- Purpose: protects a motor's encoder from coolant (IP65) and carries the feedback socket.
- Datum: the flat seat on the motor's rear, on the shaft axis; z runs away from the motor, y up.
- Seat: round pilot 63.1 mm across, 4 high; M4 threads on an 88 circle at 55, 145, 235 and 315°.
- A flat gasket, 1 mm thick when free, lies between seat and cover. It needs about a fifth of squeeze, whatever the screw torque.
- Encoder: 48 across, ends at z = 29; its spring plate, at z = 8, is 62 across. Its wires loop behind it to z = 36.5 and also pass over its case.
- Socket, facing up: flange 33 square, four M3 on a 26 square, rear body 19 across; solder cups end 11 below its flange. The flat gasket under the flange is 1 mm thick when free and 0.8 mm when squeezed. Centre at x = -12, z = 25.
- Room: 60 mm behind the seat.
- Needed: 6,000 a year.

The cover is a closed cup with a side tower, so I die-cast it in A380, parted at its mouth. It is 70 mm across and 42 long with 3 mm walls, which leaves 2.5 mm behind the wire loop.

The tower is 34 mm wide and its top is 42 mm above the axis. The solder cups then end about 8 mm above the encoder's case, enough for the wires. Its 21 mm channel leaves side walls thick enough for the M3 threads.

The four ears are 6 mm thick and seat metal to metal. The rim is milled back 0.8 mm, so the 1 mm gasket is always squeezed by a fifth, however hard the screws are pulled. The ears follow the uneven screw angles, so the cover goes on one way only and the socket always faces up. The socket's seat is milled flat.

The model, in CadQuery:

```python
"""Encoder cover."""

from math import cos, radians, sin, tan
import cadquery as cq

STOCK = 0.5  # left on faces that are machined
DRAFT = 1.2  # outside walls
CORE_DRAFT = 2.5  # ears; the room inside has 1.6
CAST_R = 1.5
COVER_D, COVER_L, COVER_WALL = 70, 42, 3
EAR_PCD, EAR_D, EAR_T, EAR_ANGLE = 88, 11, 6, 55
EAR_KEY = 10  # one ear stands so many degrees out of step, so that the cover goes on one way only
TOWER_X, TOWER_W, TOWER_TOP = -12, 34, 42
TOWER_CHANNEL, TOWER_ROOF, FEEDBACK_HOLE = 21, 3, 19.5
GASKET_SET = 0.8
RIM_MARGIN, RIM_CORNER, RIM_FOOT = 2, 6, 11  # the rim is milled back by GASKET_SET
FEEDBACK = dict(flange=33, t=2.5, screws=26, shell=27, bore=23.5, h=18, rear=19)  # YD28 pattern
FEEDBACK_Z = 25  # from the motor's seat to the socket's centre
M3 = dict(d=3, pitch=0.5, clear=3.4, close=3.2, drill=2.5, tapped=7, drilled=8.5)
M4 = dict(d=4, pitch=0.7, clear=4.5, drill=3.3, tapped=7.5, drilled=9)


def polar(r, angle):
    return r * cos(radians(angle)), r * sin(radians(angle))


def square(side, x=0, y=0):
    return [(x + i * side / 2, y + j * side / 2) for i, j in ((1, 1), (-1, 1), (-1, -1), (1, -1))]


def slope(length, angle=CORE_DRAFT):
    return length * tan(radians(angle))


EAR_ANGLES = [EAR_ANGLE + 90 * k - EAR_KEY * (k == 3) for k in range(4)]
EARS = [polar(EAR_PCD / 2, angle) for angle in EAR_ANGLES]


def tapped(size):
    """A tapped blind hole from y = 0 down, going on at the drill's size, with the drill's point."""
    r, drill_r = size["d"] / 2, size["drill"] / 2
    return (
        cq.Workplane("XY")
        .polyline(
            [
                (0, 0),
                (r, 0),
                (r, -size["tapped"]),
                (drill_r, -size["tapped"]),
                (drill_r, -size["drilled"]),
                (0, -size["drilled"] - 0.3 * size["drill"]),
            ]
        )
        .close()
        .revolve(360, (0, 0, 0), (0, 1, 0))
    )


def pocket(sketch, depth, radius=CAST_R, draft=CORE_DRAFT):
    """A drafted body from a sketch, up from the casting's foot, with the far edges rounded."""
    return (
        cq.Workplane("XY", origin=(0, 0, -STOCK))
        .placeSketch(sketch)
        .extrude(depth, taper=draft)
        .faces(">Z")
        .edges()
        .fillet(radius)
    )


def outline(radius, width, top):
    """The round cover with its tower, corners rounded."""
    return (
        cq.Sketch()
        .circle(radius)
        .push([(TOWER_X, top / 2)])
        .rect(width, top)
        .reset()
        .clean()
        .vertices(cq.selectors.BoxSelector((-100, 1, -1), (100, 100, 1)))
        .fillet(2.5)
    )


TOWER_CAST_TOP = TOWER_TOP + STOCK + slope(COVER_L, DRAFT)
RIM_TOP = TOWER_TOP + 2 * RIM_MARGIN


def cover_casting():
    cover = pocket(outline(COVER_D / 2, TOWER_W, TOWER_CAST_TOP), COVER_L + STOCK, CAST_R, DRAFT)
    root = COVER_D / 2 - COVER_WALL
    ear = (
        cq.Workplane("XY", origin=(0, 0, -STOCK))
        .pushPoints([((root + EAR_PCD / 2) / 2, 0)])
        .slot2D(EAR_PCD / 2 - root + EAR_D, EAR_D)
        .extrude(EAR_T + STOCK, taper=CORE_DRAFT)
    )
    for angle in EAR_ANGLES:
        cover = cover.union(ear.rotate((0, 0, 0), (0, 0, 1), angle))
    room = outline(root, TOWER_CHANNEL, TOWER_TOP - TOWER_ROOF)
    return cover.cut(pocket(room, COVER_L - COVER_WALL + STOCK, 0.8, 1.6))


# The foot is machined to z = 0
cover = cover_casting().cut(
    cq.Workplane("XY").box(4 * COVER_D, 4 * COVER_D, 10, centered=(True, True, False)).translate((0, 0, -10))
)

# The ears go metal to metal; the rim stands back and squeezes the gasket by a fifth
rim = (
    cq.Workplane("XY")
    .center(TOWER_X, (RIM_FOOT + RIM_TOP) / 2)
    .rect(TOWER_W + 2 * RIM_MARGIN, RIM_TOP - RIM_FOOT)
    .extrude(GASKET_SET)
    .edges("|Z")
    .fillet(RIM_CORNER)
    .union(cq.Workplane("XY").circle(COVER_D / 2 + RIM_MARGIN).extrude(GASKET_SET))
)
cover = cover.cut(rim)
cover = cover.cut(cq.Workplane("XY").pushPoints(EARS).circle(M4["clear"] / 2).extrude(EAR_T + 1))

# Seat of the feedback socket
seat = (TOWER_X, TOWER_TOP, FEEDBACK_Z)
cover = cover.cut(
    cq.Workplane("XY").box(2 * TOWER_W, 5, 2 * COVER_L, centered=(True, False, True)).translate(seat)
)
cover = cover.cut(cq.Workplane("XZ", origin=seat).circle(FEEDBACK_HOLE / 2).extrude(TOWER_ROOF + 4))
for x, z in square(FEEDBACK["screws"], TOWER_X, FEEDBACK_Z):
    cover = cover.cut(tapped(M3).translate((x, TOWER_TOP, z)))

result = cover
```
